This shelf closes the top of a loader's left engine bay, 1598 mm long from wheel arch to tail plate and 658 mm wide from main plate to outer wall, and carries an exhaust tank of about 600 kg with water and fittings, a 60 kg control box and a 9 kg isolator over rough ground. With x from the arch and y from the main plate, the tank's body hangs through it at x 708 to 1528 and y 15 to 555, on M16 bolts at x 678 and 1558, y 70, 290 and 510; the box takes four M12 on 370 × 200 mm about (218, 370), the isolator four M12 on 120 × 240 mm about (548, 400), and a 42.4 mm pipe passes at (773, 622). Bolts go in from above only, and 40 shelves are needed a year.

The tank must drop in from above, so the shelf has a notch open toward the main plate, 8 mm clear of the tank on its three closed sides. That leaves a 95 mm strip along the outer wall and 62 mm at the tail; all outer edges are welded to the bay's walls.

The tank's lid rests on the shelf. Thrown up with 3 g, the tank pulls 600 × 9.81 × 3 = 17.7 kN, about 3 kN on each of its six bolts. Strength is not what sets the thickness. The plate is 30 mm S355 so that the threads can be blind: 18 mm of thread, with the M16 drill stopping 6 mm above the underside. No nuts are needed below, and no water runs through.

It is plasma-cut, then drilled and tapped in a jig, which holds the bolt patterns closer than the torch would. The pipe's hole is 45 mm, to give a torch-cut edge some play.

The model, in build123d:

```python
"""Bay shelf. Carries the control box, and the scrubber (the exhaust tank), which drops through its notch.
x and y are the machine's: the arch is at x = 2482, the main plate at y = -530, and the outer wall lies toward -y. The underside is at z = 0."""

import cmath
import math
from collections import namedtuple
from build123d import *

X, Y, Z = Vector(1, 0, 0), Vector(0, 1, 0), Vector(0, 0, 1)
HANDS = (-1, 1)  # left, right
AXLE_Z = 700
TYRE_FACE = 1200
DECK = 1607
FRAME_T = 30
REAR_IN = 500
REAR_OUT = REAR_IN + FRAME_T
SKIN_T = 12
BAY_IN = TYRE_FACE - SKIN_T
ARCH_END = 2470
TAIL_END = 4130
TANK_Z = 950
TAIL_T, TANK_T = 50, 30
TAIL_X = TAIL_END - TAIL_T
BAY_X = ARCH_END + SKIN_T
BUTTON_AT = (3255, 675)
CONDUIT_AT = (BUTTON_AT[0], -1152)
CONDUIT_D = 42.4
HATCH_AT = (3800, -925)
SCRUBBER_X = (3190, 4010)
SCRUBBER_Y = (-1085, -545)
SCRUBBER_TOP_T, SCRUBBER_BOLTS = 29.5, [(x, y) for x in (3160, 4040) for y in (-600, -820, -1040)]
SCRUBBER_DECK = TANK_Z + SCRUBBER_TOP_T
HINGE_Z = (455, 1450)
PLATE_T = 25
LONG = 282
FIT_UP, TORCH_FIT = 0.2, 3  # a hole's size over the boss, tube or bar that is welded into it: drilled or laser-cut; plasma-cut
ARM_Y = 460
TOWER_OUT = ARM_Y + LONG / 2
BEARING_X = -575
MUDGUARD = [(-1890, 1505), (-1245, 1505), (-800, 1045), (-800, 490)]
MUDGUARD_Y = 1150
LAMP_X, LAMP_Y, LAMP_Z = -1080, 716, 1670
HEEL = (-3010, 375)
ROLLED_BACK = 36
FACE_V = (80, 690)
LOCK_Y = 215
LOCK_V = FACE_V[0] + 150
ENGINE_X = 2640
ENGINE_Z = 880
DOOR = [(85, -825), (115, -1185), (238, -1327)]
DOOR_T = 8
PLATFORM_Z = 645
CONSOLE_Z = 1340
SWITCH_Z = 1200
SWITCH_IN = 38
POST_X = (440, 675)
POST_Y = -130
POST_W = 100
CAB_LAMP_Z = (1800, 1915)
PITCH = {3: 0.5, 8: 1.25, 10: 1.5, 12: 1.75, 14: 1.5, 16: 2, 20: 2.5, 24: 3}


def at(point, z=Z, x=None):
    """A place whose z axis points along z."""
    return Plane(origin=point, z_dir=z, x_dir=x).location


def level(z):
    return Pos(0, 0, z)


def on(place, spots, z=0):
    return [place * Pos(x, y, z) for x, y in spots]


BUCKET = Pos(HEEL[0], 0, HEEL[1]) * Rot(0, ROLLED_BACK, 0) * Rot(0, 0, 180)


def xyz(spot, y=0):
    return Vector(spot[0], y, spot[1])


ENGINE = Pos(ENGINE_X, 0, ENGINE_Z)
DOOR_RUN = (Vector(DOOR[2]) - Vector(DOOR[1])).normalized()
DOOR_OUT = DOOR_RUN.cross(Z)
DOOR_EDGE = at(Vector(DOOR[2]) - DOOR_OUT * (DOOR_T + SKIN_T), DOOR_OUT, DOOR_RUN)  # behind the shut door's free edge: x toward the jamb, y up
SLOPE = (xyz(MUDGUARD[2]) - xyz(MUDGUARD[1])).normalized()
Unit = namedtuple("Unit", "places feet bolt")


def ears(pitch):
    return [(-pitch / 2, 0), (pitch / 2, 0)]


def corners(length, width):
    return [(x, y) for x in (-length / 2, length / 2) for y in (-width / 2, width / 2)]


UNITS = {
    "Work lamp": Unit([*(at((LAMP_X, hand * LAMP_Y, LAMP_Z), -X, Z) for hand in HANDS), *(at((POST_X[0] - POST_W / 2 - SKIN_T, POST_Y, z), -X, Y) for z in CAB_LAMP_Z),
                       *(at((TAIL_END, hand * 1110, 1470), X, Z) for hand in HANDS)], ears(150), 10),
    "Tail lamp": Unit([at((TAIL_END, hand * 1110, 1060), X, Z) for hand in HANDS], ears(150), 10),
    "Pump": Unit([ENGINE * at((-310, hand * 200, 0), -X, Z) for hand in HANDS], ears(181), 16),  # SAE C, two bolts
    "Air starter": Unit([ENGINE * at((120, 240, -150), X, Z)], ears(170), 12),
    "Compressor": Unit([ENGINE * at((920, 260, 190), -X, Z)], ears(210), 12),
    "Alternator": Unit([ENGINE * at((920, -260, 190), -X, Z)], ears(210), 12),
    "Intake arrester": Unit([ENGINE * at((400, 260, 430), Y, X)], ears(240), 12),
    "Exhaust arrester": Unit([Pos(3330, -670, SCRUBBER_DECK)], corners(200, 200), 12),
    "Air filter": Unit([Pos(3890, 700, TANK_Z)], corners(240, 240), 12),
    "Air receiver": Unit([Pos(3115, 860, TANK_Z)], corners(700, 480), 12),
    "Fire bottle": Unit([Pos(x, -970, SCRUBBER_DECK) * Rot(0, 0, 90) for x in (3360, 3580)], ears(250), 12),
    "Filler": Unit([Pos(*HATCH_AT, SCRUBBER_DECK)], ears(150), 10),
    "Filler breather": Unit([Pos(3900, 1000, TANK_Z), Pos(660, 980, DECK)], ears(150), 10),
    "Main valve": Unit([at((1700, REAR_IN, 1330), -Y, X)], corners(500, 200), 12),
    "Accumulator": Unit([at((1750, -REAR_IN, z), Y, X) for z in (1190, 1400)], ears(560), 12),
    "Brake valve": Unit([at((1250, -REAR_IN, 1400), Y, Z)], ears(160), 10),
    "Manifold": Unit([at((BEARING_X, 0, 990), X, Y)], ears(400), 12),
    "Centre bearing": Unit([at((BEARING_X, 0, AXLE_Z), X, Y)], corners(150, 150), 16),
    "Methane sensor": Unit([Pos(220, -60, HINGE_Z[1] + LONG / 2) * Rot(0, 0, 90)], ears(190), 10),
    "Seat": Unit([Pos(570, -1090, PLATFORM_Z)], corners(400, 380), 12),
    "Pedal": Unit([Pos(x, -740, PLATFORM_Z) for x in (500, 730)], ears(120), 10),
    "Joystick": Unit([Pos(x, -745, CONSOLE_Z) for x in (470, 790)], ears(110), 10),
    "Twin lever": Unit([Pos(470, -665, CONSOLE_Z)], ears(110), 10),
    "Park valve": Unit([Pos(630, -665, CONSOLE_Z)], ears(100), 8),
    "Fire knob": Unit([Pos(790, -665, CONSOLE_Z)], ears(100), 8),
    "Display": Unit([Pos(590, -590, CONSOLE_Z)], ears(230), 10),
    "Stop button": Unit([Pos(630, -745, CONSOLE_Z), at((BUTTON_AT[0], -BAY_IN + 70, BUTTON_AT[1]), -Y, X)], ears(100), 8),
    "Start button": Unit([Pos(805, -590, CONSOLE_Z)], ears(100), 8),
    "Door switch": Unit([DOOR_EDGE * at((-SWITCH_IN, SWITCH_Z, 0), -Z, Y)], ears(80), 8),
    "Cable cleat": Unit([at((x, -REAR_IN, 1480), Y, X) for x in (1000, 1415, 2120)], ears(36), 8),
    "Lock cylinder": Unit([BUCKET * at((-PLATE_T, -hand * LOCK_Y, LOCK_V), -X, Z) for hand in HANDS], corners(100, 110), 12),
    "Lock bar": Unit([at(xyz(MUDGUARD[1], -1050) + SLOPE * 320, SLOPE.cross(Y), SLOPE)], ears(300), 24),
    "Boom prop": Unit([at(xyz(MUDGUARD[1], TOWER_OUT + MUDGUARD_Y - 1050) + SLOPE * 320, SLOPE.cross(Y), SLOPE)], ears(300), 24),
    "Box base": Unit([Pos(2700, -900, TANK_Z)], corners(370, 200), 12),
    "Isolator": Unit([Pos(3030, -930, TANK_Z)], corners(120, 240), 12),
}


def feet(name, *which):
    """The bolt holes of a unit's copies, on the face that it stands on."""
    unit = UNITS[name]
    return [spot for k, place in enumerate(unit.places) if not which or k in which for spot in on(place, unit.feet)]


def seen(host, places, d):
    """Holes of diameter d in the plate at host, under these places."""
    return [(*tuple((host.inverse() * place).position)[:2], d) for place in places]


def tapped_for(host, name, *which):
    return seen(host, feet(name, *which), UNITS[name].bolt)


def sized(spots, d):
    return [(x, y, d) for x, y in spots]


def resting(spot, d):
    """The torch-cut hole for the pipe that is welded in: the pipe stands against the hole's -y side, toward the outer wall, and has its play on the other side."""
    hole = round(d + TORCH_FIT)
    return spot[0], spot[1] + (hole - d - FIT_UP) / 2, hole


Round = namedtuple("Round", "x y r")  # an outline passes round this centre; a negative radius makes a hollow


def outline(points):
    """The face inside corners (x, y), filleted corners (x, y, r) and Rounds."""
    centres = [complex(p[0], p[1]) for p in points]
    turn = math.copysign(1, sum((a.conjugate() * b).imag for a, b in zip(centres, centres[1:] + centres[:1])) or 1)
    radii = [turn * p.r if isinstance(p, Round) else 0 for p in points]
    ways = []
    for k in range(len(points)):
        run = centres[(k + 1) % len(points)] - centres[k]
        ways.append(cmath.rect(1, cmath.phase(run) + math.asin((radii[k] - radii[(k + 1) % len(points)]) / abs(run))))
    bends = []
    for k, (point, centre, r) in enumerate(zip(points, centres, radii)):
        come, go = ways[k - 1], ways[k]
        angle = cmath.phase(go / come)
        if r:
            angle = math.copysign((angle * math.copysign(1, r)) % math.tau, r)
        elif len(point) > 2:
            r = math.copysign(point[2], angle)
            centre += come * r * (1j - math.tan(angle / 2))
        bends.append([centre - 1j * r * come * cmath.rect(1, angle * share) for share in ((0, 0.5, 1) if r else (0,))])
    edges = []
    for bend, following in zip(bends, bends[1:] + bends[:1]):
        spots = [(p.real, p.imag) for p in (*bend, following[0])]
        if len(bend) > 1:
            edges.append(Edge.make_three_point_arc(*spots[:3]))
        edges.append(Edge.make_line(*spots[-2:]))
    face = Face(Wire(edges))
    return face if face.normal_at().Z > 0 else -face


def blank(edge, t, holes=(), windows=()):
    """Sketches a plate with its holes and windows, and extrudes it."""
    with BuildSketch() as sketch:
        add(edge if isinstance(edge, Face) else outline(edge))
        for d in sorted({hole[2] for hole in holes}):
            with Locations(*(hole[:2] for hole in holes if hole[2] == d)):
                Circle(d / 2, mode=Mode.SUBTRACT)
        if windows:
            add([outline(window) for window in windows], mode=Mode.SUBTRACT)
    extrude(sketch.sketch, amount=t, dir=Z)


def drill(places, d, depth):
    """Holes that go in against the z axis of each place."""
    with Locations(*places):
        Cylinder(d / 2, depth, align=(Align.CENTER, Align.CENTER, Align.MAX), mode=Mode.SUBTRACT)


def tap(places, d, depth):
    """Blind tapped holes, drilled three pitches past the thread."""
    drill(places, d, depth)
    drill(places, d - PITCH[d], depth + 3 * PITCH[d])


def tank_top(edge, holes, bolts, t=TANK_T):
    with BuildPart() as plate:
        blank(edge, t, holes)
        for x, y, d in bolts:
            tap([Pos(x, y, t)], d, 18)
    return plate.part


(front, rear), outer = (x + 8 * hand for x, hand in zip(SCRUBBER_X, HANDS)), SCRUBBER_Y[0] - 8
edge = [(BAY_X, -BAY_IN), (TAIL_X, -BAY_IN), (TAIL_X, -REAR_OUT), (rear, -REAR_OUT), (rear, outer, 10), (front, outer, 10), (front, -REAR_OUT), (BAY_X, -REAR_OUT)]

result = tank_top(edge, [resting(CONDUIT_AT, CONDUIT_D)], [*tapped_for(level(0), "Box base"), *tapped_for(level(0), "Isolator"), *sized(SCRUBBER_BOLTS, 16)])
```
